Design the trough in which a shrink sleeve is heated over a finished splice. Sleeves are up to 60 mm long and 6 across, and the whole cycle should take less than a minute from a 20 W heater, so heat spent on the trough itself is lost time.

The heater is a flat ceramic strip, 56 x 4 mm, bonded underneath along the middle. The trough stands on two posts 70 apart, which take 2.2 mm tapping screws, and reaches 200 C. The room in the oven body is 76.8 long, 8.8 wide and 8 high above the posts. Volume is 1,200 a year.

Time is the hard requirement, so the trough should be thin and conduct well. In 0.46 mm aluminium sheet it weighs about 1.6 g and takes 1.6 x 0.9 x 180 = 260 J to warm by 180 degrees, 13 s of the heater's output.

It is a U, 62 long, 7 high and 6.6 wide inside, so the largest sleeve drops in and is heated from the sides as well. The flat floor gives the strip full contact.

Flat tongues run out to the posts, 75 overall. The walls stop at 31 from the middle and the screws sit at 35, which leaves room for their heads. Between the screws the metal grows by 70 x 180 x 0.000024 = 0.3 mm. One hole is therefore round and the other a slot, 3.1 x 2.3.

The blank is laser-cut, and a punch 6.6 wide presses it into a U-die, which folds up both walls in one stroke, with an inside radius of 0.5, about one thickness. A brake won't do: inside, the walls are 6.5 high and the floor only 6.6 wide, so at the second bend the first wall would strike the punch. 5052 bends well.

CAD program (CadQuery, mm):

```python
"""Oven cradle."""

import cadquery as cq

CRADLE_T = 0.46
CRADLE_L = 62
CRADLE_W = 7.5
CRADLE_H = 7
CRADLE_PITCH = 70

CRADLE_R = 0.5

channel = (
    cq.Workplane("XY")
    .box(CRADLE_L, CRADLE_W, CRADLE_H, centered=(True, True, False))
    .edges("|X and <Z")
    .fillet(CRADLE_R + CRADLE_T)
)
trough = (
    cq.Workplane("XY", origin=(0, 0, CRADLE_T))
    .box(2 * CRADLE_L, CRADLE_W - 2 * CRADLE_T, CRADLE_H, centered=(True, True, False))
    .edges("|X and <Z")
    .fillet(CRADLE_R)
)

# The slot lets the cradle grow as it heats.
plate = (
    cq.Workplane("XY")
    .rect(CRADLE_PITCH + 5, CRADLE_W - 2 * (CRADLE_R + CRADLE_T))
    .moveTo(CRADLE_PITCH / 2, 0)
    .circle(2.3 / 2)
    .moveTo(-CRADLE_PITCH / 2, 0)
    .slot2D(3.1, 2.3)
    .extrude(CRADLE_T)
)

result = channel.cut(trough).union(plate)
```
